The main protective earth leads in a compressor's electrical cabinet meet at this part. If a fault makes a casing live, the current returns through it until the breaker trips or the 100 A supply fuse blows.

- It sits on a steel mounting plate with two M5 threads, 130 apart. Midway between them the plate has a row of five Ø6.6 holes, 22 apart, for the ends of the leads' M6 × 12 bolts, which stand out about 5 behind a 5 mm bar.
- Five leads arrive, each with a ring lug for an M6 bolt: the supply's earth of 35 mm², and four of 16 mm².
- Each lead must come off without loosening another.
- Quantity: 600 a year.

Its section must not be the weak point of the earth path. Copper flat bar of 20 × 5 has 100 mm². Across an M6 hole there are still (20 − 6) × 5 = 70 mm², twice the supply's earth lead.

The bar is sawn to 150, drilled and tapped; standard stock needs no tool. It is left bare, so the lugs touch clean copper.

Five M6 threads in a row give each lead its own bolt. At 22 mm apart the lugs lie side by side without touching, and one can be taken off alone. The 5 mm thickness gives five turns of thread, so no loose nuts are needed behind the bar.

Two Ø5.5 holes, 130 apart, fix it to the plate. They lie outside the row of leads, so they take nothing from the section that carries current between them.

The part in OpenSCAD (millimetres):

```openscad
// Earth bar.

$fn = 96;

eps = 0.01;

CLEAR_M5 = 5.5;
EARTH_SCREWS = [[-65, 0], [65, 0]];

GEAR_FOOT_T = 5;
EARTH_L = 150;
EARTH_W = 20;
EARTH_WAYS = [for (k = [-2:2]) [22 * k, 0]];

module holes(d, spots, start, end) {
    for (s = spots)
        translate([s[0], s[1], start - eps])
            cylinder(d = d, h = end - start + 2 * eps);
}

difference() {
    translate([-EARTH_L / 2, -EARTH_W / 2, 0])
        cube([EARTH_L, EARTH_W, GEAR_FOOT_T]);
    holes(CLEAR_M5, EARTH_SCREWS, 0, GEAR_FOOT_T);
    holes(6, EARTH_WAYS, 0, GEAR_FOOT_T);
}
```
